This is the closed top end of a single-acting lifting cylinder, through which a castor carries a heavy vehicle. Measure from the cylinder's axis and from the mounting plate's underside. The plate above has four M12 threads at 140 × 105.

The barrel, 90 outside and 70 bore, ends 22 mm below the plate, and the raised piston lands on your piece at that same level. Oil must still reach the piston when it has landed. The hose fitting is M16 × 1.5 with a 24 mm bonded seal. It must point along the 140 direction and needs 60 mm of room before a side wall at 195. Stiffening ribs stand at ±100 in the other direction.

Working load is 16.9 kN upward, acting up to 50 mm off the axis because the wheel trails. Test pressure is 90 bar. We need 16 a year.

The load pushes the flange against the mounting plate. At 175 × 140 its shorter half-width is 70, so a force 50 off axis still falls inside the contact face and the screws mainly clamp.

It is sawn from bright S355 flat bar, 30 thick, because the barrel is welded to it and 16 a year justify no forging. A milled seat, 90.2 wide and 8 deep, centres the barrel for welding. Inside it a 44 mm pocket goes 2 mm deeper. The landed piston rests on the rim around the pocket, and oil still spreads over its top.

The port enters the 30 mm edge, which leaves 3 mm above and below the 24 mm seal. That edge is faced, drilled and tapped in one holding, so the seal lies square to the thread. An 8 mm drilling runs in from the port and meets another, 15 off the axis, coming up from the pocket.

The model, in build123d:

```python
"""Cylinder flange. z runs up from the floor with the vehicle lowered, so the mounting plate's underside is z = 417; the cylinder's axis is x = y = 0."""

import math
from build123d import *

DECK_Z = 450
DECK_T = 8
HEAVY = 25
UNDER = DECK_Z - DECK_T
MOUNT_Z = UNDER - HEAVY
LEAD_IN = 0.5
FLANGE, FLANGE_T, FLANGE_HOLES = (175, 140), 30, (140, 105)  # castor plate 175 x 140
FLANGE_Z = MOUNT_Z - FLANGE_T
PORT = 16
PORT_DEPTH = 12
PORT_Z, OIL_WAY, OIL_X, OIL_POCKET = FLANGE_Z + FLANGE_T / 2, 8, 15, 44
BARREL_D = 90
BARREL_SEAT = 8
CUT = Mode.SUBTRACT
CLEAR = {3: 3.4, 4: 4.5, 5: 5.5, 6: 6.6, 8: 9, 10: 11, 12: 13.5, 16: 17.5, 24: 25}


def corners_of(w, h, about=(0, 0)):
    return [(about[0] + i * w / 2, about[1] + j * h / 2) for i in (-1, 1) for j in (-1, 1)]


def block(x0, x1, y0, y1, z0, z1, mode=Mode.ADD):
    with Locations(((x0 + x1) / 2, (y0 + y1) / 2, (z0 + z1) / 2)):
        Box(abs(x1 - x0), abs(y1 - y0), abs(z1 - z0), mode=mode)


def boss(d, z0, z1, points=((0, 0),), mode=Mode.ADD, plane=Plane.XY):
    with Locations(*[plane.location * Pos(x, y, (z0 + z1) / 2) for x, y in points]):
        Cylinder(d / 2, abs(z1 - z0), mode=mode)


def bore(d, z0, z1, points=((0, 0),), plane=Plane.XY):
    boss(d, z0, z1, points, CUT, plane)


def seat(d, mouth, floor, points=((0, 0),), plane=Plane.XY):
    """A bore with a lead-in at its mouth."""
    bore(d, mouth, floor, points, plane)
    radii = (d / 2 + LEAD_IN, d / 2)[::1 if floor > mouth else -1]
    with Locations(*[plane.location * Pos(x, y, mouth + math.copysign(LEAD_IN / 2, floor - mouth)) for x, y in points]):
        Cone(*radii, LEAD_IN, mode=CUT)


port = Plane.YZ.offset(FLANGE[0] / 2)
with BuildPart() as flange:
    block(-FLANGE[0] / 2, FLANGE[0] / 2, -FLANGE[1] / 2, FLANGE[1] / 2, FLANGE_Z, MOUNT_Z)
    bore(CLEAR[12], FLANGE_Z, MOUNT_Z, corners_of(*FLANGE_HOLES))
    seat(BARREL_D + 0.2, FLANGE_Z, FLANGE_Z + BARREL_SEAT)
    bore(OIL_POCKET, FLANGE_Z, FLANGE_Z + BARREL_SEAT + 2)  # lets the oil over the landed piston
    bore(OIL_WAY, FLANGE_Z, PORT_Z + OIL_WAY / 2, [(OIL_X, 0)])
    bore(OIL_WAY, OIL_X - OIL_WAY / 2 - FLANGE[0] / 2, 0, [(0, PORT_Z)], port)
    bore(PORT - 1.5, -PORT_DEPTH - 6, 0, [(0, PORT_Z)], port)
    bore(PORT, -PORT_DEPTH - 2, 0, [(0, PORT_Z)], port)

result = flange.part
```
